In a battery switch, current must get from the common stud to the axis, where a turning contact picks it up. Design the conductor between them for 200 A continuous.

Take the axis as datum. The stud stands 15.5 mm below it. Its hexagon head is 13 mm across flats and ends in a 7 mm spigot that can be upset. The head's face lies 2 mm under the plane in which the turning contact slides, and nothing may stand above that plane. On the axis the contact presses with 25 N through a flat about 2.5 mm across; another of its feet sweeps over the spigot at 13 mm radius.

The two battery heads show a flat side to the axis, 9 mm away, at 48° to either side of the top; keep 3 mm from them. An insulating plate will be shaped to hold the part. 100,000 a year.

The 2 mm between stud head and sliding plane sets the thickness. In copper, a width of 13 mm then gives 26 mm², or 7.7 A/mm², and matches the head below. A flat strip piece like this is pierced and blanked in one die, then tinned against corrosion.

Its ends are round. The upper one reaches 3.5 mm past the axis, so the contact's small flat always lies well inside the edge, while 4.5 mm remains to the battery heads.

A 7 mm hole takes the stud's spigot. Because a foot of the contact sweeps over this spot, the rivet must not stand proud. A 90° countersink, 0.8 mm deep, gives the upset metal room below the surface. About 2.2 mm of link remains on each side of it.

CAD program (FreeCAD, mm):

```python
"""Common link. It is riveted on the common stud's head, and reaches to the axis at the level of the battery studs' faces."""

import FreeCAD as App
import Part
from FreeCAD import Vector

STUD_R = 15.5
HEAD_AF = 13
LINK_T, LINK_TIP, RIVET_D, RIVET_SINK = 2, 3, 7, 0.8

r = HEAD_AF / 2
outline = Part.Wire([
    Part.LineSegment(Vector(r, -STUD_R, 0), Vector(r, -LINK_TIP, 0)).toShape(),
    Part.Arc(Vector(r, -LINK_TIP, 0), Vector(0, -LINK_TIP + r, 0), Vector(-r, -LINK_TIP, 0)).toShape(),
    Part.LineSegment(Vector(-r, -LINK_TIP, 0), Vector(-r, -STUD_R, 0)).toShape(),
    Part.Arc(Vector(-r, -STUD_R, 0), Vector(0, -STUD_R - r, 0), Vector(r, -STUD_R, 0)).toShape(),
])
link = Part.Face(outline).extrude(Vector(0, 0, LINK_T))

hole = Part.makeCylinder(RIVET_D / 2, LINK_T, Vector(0, -STUD_R, 0))
sink = Part.makeCone(RIVET_D / 2, RIVET_D / 2 + RIVET_SINK, RIVET_SINK, Vector(0, -STUD_R, LINK_T - RIVET_SINK))
link = link.cut(hole).cut(sink)

result = link
Part.show(result)
```
